Please design the layer between a machine foot and the floor plate below it. The machine is a 6.8 t precision stage on four feet, and it must not creep or wander on a smooth clean room floor.

The foot is a steel disc of 185 mm diameter with a 1 mm chamfer round its flat sole and a 16 mm threaded hole in the middle. The floor plate is painted steel, 250 mm square and 2 mm thick. One foot carries up to 18 kN.

The stage is levelled by turning a jack nut on the foot's own thread, under load. That tries to turn the foot with about 70 N m, and the foot has to stand still. A little grease from the jack's bearing may run down. The room stays at 20 °C. Quantity: 48 a year.

The pad has to grip, and it must not let the stage sink or rock. A plain disc die cut from 4 mm NBR sheet does both, and NBR stands the grease.

At 175 mm diameter the pressure is 18,000 N / 24,050 mm² = 0.75 MPa, which is modest for rubber. The loaded face is 175 / (4 x 4) = 11 times the area of the free edge, so the rubber has hardly anywhere to bulge and the thin disc stays stiff. It still beds into small unevenness in the plate.

With a friction coefficient of 0.4, the pad resists turning with 0.4 x 18,000 N x 2/3 x 0.0875 m = 420 N m, six times what the jack applies.

The edge lies 5 mm inside the foot's, so the whole pad stays under the flat of the sole. It needs no hole, since nothing passes through the sole.

CAD program (build123d, mm):

```python
"""Foot pad."""

from build123d import *

UP = (0, 0, 1)
FRONT = (1, 0, 0)
RIGHT = (0, 1, 0)
MIDDLE = [(0, 0)]
FOOT_PAD_T = 4
FOOT_D = 185


def face(out, level, pattern=MIDDLE):
    """Places on the face that looks along out and lies at that coordinate; the pattern gives the other two coordinates."""
    k = [abs(v) for v in out].index(1)
    return [Plane((*p[:k], level, *p[k:]), x_dir=FRONT if k else RIGHT, z_dir=out).location for p in pattern]


def boss(places, diameter, height):
    with Locations(*places):
        Cylinder(diameter / 2, height, align=(Align.CENTER, Align.CENTER, Align.MIN))


with BuildPart() as part:
    boss(face(UP, 0), FOOT_D - 10, FOOT_PAD_T)

result = part.part
```
